- Seats one side of a 2.5-inch drive in its carrier and holds a small contact board behind it.
- Datum: the drive's connector end, base and side face; mm.
- Drive: M3 holes 14.0 and 90.6 from the end, 3.0 from the base. The base must be located at that height. It has M3 holes too, at the same distances from the end and 4.07 in from the side.
- Plastic runner: face 0.575 outside the drive's side. Its three 1.6 pegs are 11.25, 54.25 and 96.25 from the end and 11.1 from the base. Nothing may stand inward of the rail there.
- Room beyond the base: 1.0.
- A shield crosses in front, its back face 102.0 from the end.
- Contact board: 7 × 12 × 0.8, front face 0.75 behind the drive's end, from 0.6 to 7.6 in from its side, its centre 7.5 from the base. Two notches, 3.2 wide, centred 3.5 in from the side, with bottoms 10.4 apart. Sprung contacts push it forward.
- 200,000 a year.

Only 0.575 separates drive and runner. Stainless 304 of 0.4 fits, leaves 0.175 of clearance and braces the plastic. At this volume it comes from a progressive die.

A ledge folds under the drive's base and reaches 7.6 in. Its two dimples, 0.25 high, set the base 3.0 from the screw holes. The front one is 95.6 from the end, 5 forward of the base's M3 hole. On the hole, its 2.8 tip would sink 0.1 into a mouth countersunk at 90° to 3.0, or 0.2 at 3.2; here it clears the wider mouth by 2.0. The ledge's outer face is 0.65 beyond the base, inside the 1.0 allowed.

The three peg holes are countersunk on the drive's side, so the staked heads finish flush. The screw holes are 3.4.

At the rear, a flange turns in behind the drive and backs the contact board against the sprung contacts. Two tabs, 3 wide, stand upright through the board's notches and are then clinched over it, which needs no screws. A short toe at the front lies against the shield. Bends have an inner radius of 0.4, one thickness.

The part in OpenSCAD (millimetres):

```openscad
/*
Left rail. Its two tabs stand upright until the pad board lies between them.

The drive's connector end is y = 120.25, its side face x = -34.925, and its base z = 7.5, facing up.
*/

$fn = 96;
eps = 0.01;

drive_l = 100.45;
drive_h = 15;
drive_front = 19.8;
screw_ys = [for (s = [90.6, 14]) drive_front + drive_l - s];
screw_z = drive_h / 2 - 3;
screw_hole = 3.4;
base_hole_x = 61.72 / 2;
rail_t = 0.4;
rail_r = 0.4;
rail_x = 35.1;
rail_bottom = -6;
rail_rear = 120.2;
ledge_x = -27.3;
dimple_ys = [screw_ys[0] - 5, 52];  // the front dimple stands clear of the drive's base hole
dimple_d = 2.8;
left_toe = [2.2, 2];
// rear flange whose two tabs are clinched through the pad board's notches
bracket = 7.4;
bracket_z = 5.2;
lip = 1.2;
lip_x = [-32.9, -29.9];
top = 7.75;
peg_hole = 1.85;
sink_d = 2.4;
left_pegs = [for (y = [24, 66, 109]) [y, -3.6]];
shield_t = 0.25;
shield_y = 18;
board_t = 0.8;
rail_front = shield_y + shield_t + rail_r + rail_t;
pad_y = rail_rear + rail_r + rail_t;

clinched = true;

mid = -rail_x - rail_t / 2;
turn = clinched ? 180 : 90;
dimple_h = top - drive_h / 2;
toe = left_toe[0];
toe_top = left_toe[1];

// The section of a strip with one bend, from the start of its middle line.
module bent(start, heading, straight, turn, r, end, t) {
    side = sign(turn);
    angle = abs(turn);
    steps = ceil($fn * angle / 360);

    // A point on the bend at angle a, moved along the strip's heading there.
    function at(radius, a, along = 0) = [
        straight + radius * sin(a) + along * cos(a),
        side * (r + t / 2 - radius * cos(a) + along * sin(a))
    ];

    translate(start)
        rotate(heading)
            polygon([
                at(r + t, 0, -straight),
                for (i = [0 : steps]) at(r + t, angle * i / steps),
                at(r + t, angle, end),
                at(r, angle, end),
                for (i = [0 : steps]) at(r, angle * (steps - i) / steps),
                at(r, 0, -straight)
            ]);
}

// dimples with walls at 45 degrees
module dimple(y) {
    translate([-base_hole_x, y, top - dimple_h])
        cylinder(h = dimple_h + eps, r1 = dimple_d / 2, r2 = dimple_d / 2 + dimple_h + eps);
}

// places a cutter on the rail's inner side, pointing outwards
module inner_side(p) {
    translate([-rail_x, p[0], p[1]])
        rotate([0, -90, 0])
            translate([0, 0, -eps])
                children();
}

difference() {
    union() {
        translate([0, rail_rear, 0])
            rotate([90, 0, 0])
                linear_extrude(height = rail_rear - rail_front)
                    bent([mid, rail_bottom], 90, top - rail_r - rail_bottom, -90,
                         rail_r, ledge_x + rail_x - rail_r, rail_t);

        for (y = dimple_ys)
            dimple(y);

        // front flange
        translate([0, 0, rail_bottom])
            linear_extrude(height = toe_top - rail_bottom)
                bent([mid, rail_front + 1], -90, 1, 90, rail_r, toe, rail_t);

        // rear flange and its tabs
        linear_extrude(height = 2 * bracket_z, center = true)
            bent([mid, rail_rear - 1], 90, 1, -90, rail_r, bracket, rail_t);
        for (z = [-1, 1])
            translate([lip_x[0], 0, 0])
                rotate([90, 0, 90])
                    linear_extrude(height = lip_x[1] - lip_x[0])
                        bent([pad_y - rail_t / 2, 0], 90 * z, bracket_z, -turn * z, board_t / 2,
                             lip + (180 - turn) * PI / 180 * (board_t + rail_t) / 2, rail_t);
    }

    for (y = dimple_ys)
        translate([0, 0, rail_t])
            dimple(y);

    // the drive's side holes (SFF-8201) and the holes for the pegs
    for (y = screw_ys)
        inner_side([y, screw_z])
            cylinder(h = 1 + eps, d = screw_hole);
    for (p = left_pegs)
        inner_side(p) {
            cylinder(h = 1 + eps, d = peg_hole);
            cylinder(h = sink_d / 2 + eps, r1 = sink_d / 2 + eps, r2 = 0);
        }
}
```
